In every slot of a motor's stator two coils lie side by side, often of different phases with up to 560 V between them, and their enamel alone must not be the barrier. Facing flanks are 1.2 mm apart at their closest, each shows eight wires at 1.3 mm pitch over an iron length of 72 mm, and the coils' rounded heads begin 2.3 mm past the iron in front and 6.8 mm at the rear. The slots are later filled with resin, which also closes over the heads at both ends, and may reach 155 °C; with twelve slots a motor, 120,000 pieces are needed a year.

A flat strip on one of the two facing flanks is enough, so each coil gets one and every slot ends up with one. It is die cut from self-adhesive PET laminate with aramid paper. At 0.25 mm it leaves most of the 1.2 mm gap open for the resin.

The width is 10.4 mm, exactly the eight wires. The length is 92 mm, 10 mm past the iron at each end. In front, each outer wire has curved 2.8 mm away by there. At the rear the heads start higher and have drawn back only 0.4 mm, so about 2 mm of resin takes over between the phases.

Corners of R1 keep the strip from lifting while the teeth slide together.

The part in build123d (millimetres):

```python
"""Phase separator. A self-adhesive strip that covers one flank of a wound coil, so that one lies between the two coils of each slot."""

from build123d import *

SHEET = 0.5
SHEETS = 144
STACK_L = SHEET * SHEETS
LINER_T = 0.25
SEPARATOR_OVER = 10  # the phase separator reaches past both ends of the stack; in front the heads have curved apart by there, at the rear hardly
WIRE_PITCH = 1.3
LAYERS = (10, 10, 8, 8)
SEPARATOR_W = LAYERS[-1] * WIRE_PITCH

with BuildPart() as separator:
    with BuildSketch():
        RectangleRounded(SEPARATOR_W, STACK_L + 2 * SEPARATOR_OVER, 1)
    extrude(amount=LINER_T)

result = separator.part
```
